A cargo block hangs by this eye from a shackle and turns about its shank. Datum: top face of the block's crosshead, on the swivel axis; heights upward.

- Shackle pin: 50.8 mm.
- Load: 178 kN; proof 356 kN; must not break below 890 kN.
- Crosshead: 45 mm bore down to −66, countersunk 3 mm at the top. The eye must come to rest on its top face when slack, after about 1 mm of play.
- Thrust bearing: 45 mm bore, from −66 to −90.
- Collar nut: M42 × 3, from −90 to −142, locked by an 8 mm cross pin at −134.
- The sheave turns below −154.
- Open deck, salt spray, knocks.
- Yearly need: 1,000.

Breaking load decides the material. The shank is thinnest at its thread relief, 37.6 mm: 890,000 / 1,110 = 802 N/mm². That calls for 42CrMo4 hardened to about 34 HRC, roughly 1,060 N/mm² in tension. The eye is drop forged in the plane of its loop, the shank turned and threaded, and the whole galvanized.

The loop opens 56 × 104 mm for the shackle's pin. Its bar is 34 mm thick, growing to 39 mm at the crown, where the pin bears. The legs bend as they join the cone below, so that corner has a wide 12 mm blend.

A 63 mm shoulder rests on the crosshead when slack; the 3 mm fillet under it fits inside the countersink. The plain 44.8 mm shank runs on for 90 mm, so it guides both crosshead and bearing. Even when slack, the end stays 8 mm above the sheave.

The model, in FreeCAD:

```python
"""Swivel eye, z upward from the underside of its shoulder: 1 mm above the crosshead's top face under load, and on it when slack."""

import FreeCAD as App
import Part
from FreeCAD import Vector
from math import radians, sin, tan

HEAD_Y = 332
BARREL_Y = 266
THRUST_H = 24
EYE_PLAY = 1
LOOP_R, LOOP_LOW, LOOP_HIGH, BAR_D, CROWN_D = 45, 74, 125, 34, 39  # 56 clear, for the 50.8 pin of a 1-3/4 in shackle to RR-C-271
SHOULDER_D, SHOULDER_H, CONE_D, CONE_FOOT, CONE_H, CONE_BLEND = 63, 11, 62, 4, 34, 12
SHANK_D, SHANK_END, SHANK_FILLET = 44.8, 146, 3
SHANK_THREAD = 42
SHANK_RELIEF_D = 37.6
SHANK_RELIEF_L = 6
SHANK_RELIEF_R = 1.5
CENTRE_HOLE_L = 5  # the hole for the tailstock
COLLAR_H = 52
COLLAR_PIN_D = 8
COLLAR_PIN_Z = 8
THRUST_Z = BARREL_Y - THRUST_H - HEAD_Y - EYE_PLAY
SHANK_L = -THRUST_Z - EYE_PLAY  # the plain shank centres the bearing's lower race
COLLAR_Z = THRUST_Z - COLLAR_H

Y = Vector(0, 1, 0)
Z = Vector(0, 0, 1)


def section(points):
    """A face through the points (x, z), or (x, z, radius) where the corner is rounded; the first is sharp."""
    first = Vector(points[0][0], 0, points[0][1])
    last = first
    edges = []
    for before, point, after in zip(points, points[1:], points[2:] + points[:1]):
        corner = Vector(point[0], 0, point[1])
        if len(point) == 3:
            radius = point[2]
            back = (Vector(before[0], 0, before[1]) - corner).normalize()
            ahead = (Vector(after[0], 0, after[1]) - corner).normalize()
            half = back.getAngle(ahead) / 2
            start = corner + back * (radius / tan(half))
            stop = corner + ahead * (radius / tan(half))
            middle = corner + (back + ahead).normalize() * (radius / sin(half) - radius)
            edges.append(Part.LineSegment(last, start).toShape())
            edges.append(Part.Arc(start, middle, stop).toShape())
            last = stop
        else:
            edges.append(Part.LineSegment(last, corner).toShape())
            last = corner
    edges.append(Part.LineSegment(last, first).toShape())
    return Part.Face(Part.Wire(edges))


def turn(points):
    """Revolves a section of points (radius, z) about z."""
    return section(points).revolve(Vector(0, 0, 0), Z, 360)


def bar_outline(diameter, z):
    """The bar's round outline in the leg at +x, with its seam towards +y."""
    centre = Vector(LOOP_R, 0, z)
    circle = Part.Circle(centre, Z, diameter / 2).toShape()
    return Part.Wire([circle.rotated(centre, Z, 90)])


def eye_loop():
    """An oblong loop, thicker at the crown where the shackle bears."""
    bow = Part.Arc(
        Vector(LOOP_R, 0, LOOP_HIGH),
        Vector(0, 0, LOOP_HIGH + LOOP_R),
        Vector(-LOOP_R, 0, LOOP_HIGH),
    ).toShape()
    sections = [
        bar_outline(BAR_D + (CROWN_D - BAR_D) * sin(radians(22.5 * k)) ** 2, LOOP_HIGH)
        .rotated(Vector(0, 0, LOOP_HIGH), Y, -22.5 * k)
        for k in range(9)
    ]
    crown = Part.Wire([bow]).makePipeShell(sections, True, False)

    low = Part.Face(bar_outline(BAR_D, LOOP_LOW))
    leg = low.extrude(Vector(0, 0, LOOP_HIGH - LOOP_LOW))
    legs = [leg, leg.translated(Vector(-2 * LOOP_R, 0, 0))]
    bend = low.revolve(Vector(0, 0, LOOP_LOW), Y, 180)
    return crown.fuse(legs).fuse(bend)


def edges_within(shape, box):
    """The edges that lie wholly inside the box."""
    return [edge for edge in shape.Edges if box.isInside(edge.BoundBox)]


shank, thread, relief = SHANK_D / 2, SHANK_THREAD / 2, SHANK_RELIEF_D / 2
end, ramp = -SHANK_END, -SHANK_L - SHANK_RELIEF_L

# the cone runs on into the shoulder, so that its blend can be wide where the legs bend
cone = turn([(0, CONE_FOOT), (CONE_D / 2, CONE_FOOT), (BAR_D / 2 - 1, CONE_H), (0, CONE_H)])
eye = eye_loop().fuse(cone)
blend_box = App.BoundBox(-CONE_D, -CONE_D, CONE_FOOT + 1, CONE_D, CONE_D, CONE_H + 6)
eye = eye.makeFillet(CONE_BLEND, edges_within(eye, blend_box))

# shoulder and turned shank with centre hole, thread and relief
stem = turn([
    (0, end + CENTRE_HOLE_L), (CENTRE_HOLE_L * tan(radians(30)), end), (thread - 2.5, end), (thread, end + 2.5),
    (thread, ramp - thread + relief), (relief, ramp, SHANK_RELIEF_R), (relief, -SHANK_L, SHANK_RELIEF_R),
    (shank, -SHANK_L), (shank, 0, SHANK_FILLET), (SHOULDER_D / 2, 0),
    (SHOULDER_D / 2, SHOULDER_H - 1, 3), (SHOULDER_D / 2 - 9, SHOULDER_H + 3), (0, SHOULDER_H + 3),
])
seam = SHOULDER_D / 2 - 2.5  # the cone meets the shoulder's sloping top inside this radius
eye = eye.fuse(stem)
seam_box = App.BoundBox(-seam, -seam, SHOULDER_H, seam, seam, SHOULDER_H + 2)
eye = eye.makeFillet(2, edges_within(eye, seam_box))

# pin hole
pin_hole = Part.makeCylinder(
    COLLAR_PIN_D / 2, 2 * SHANK_D, Vector(-SHANK_D, 0, COLLAR_Z + COLLAR_PIN_Z), Vector(1, 0, 0)
)

result = eye.cut(pin_hole)
Part.show(result)
```
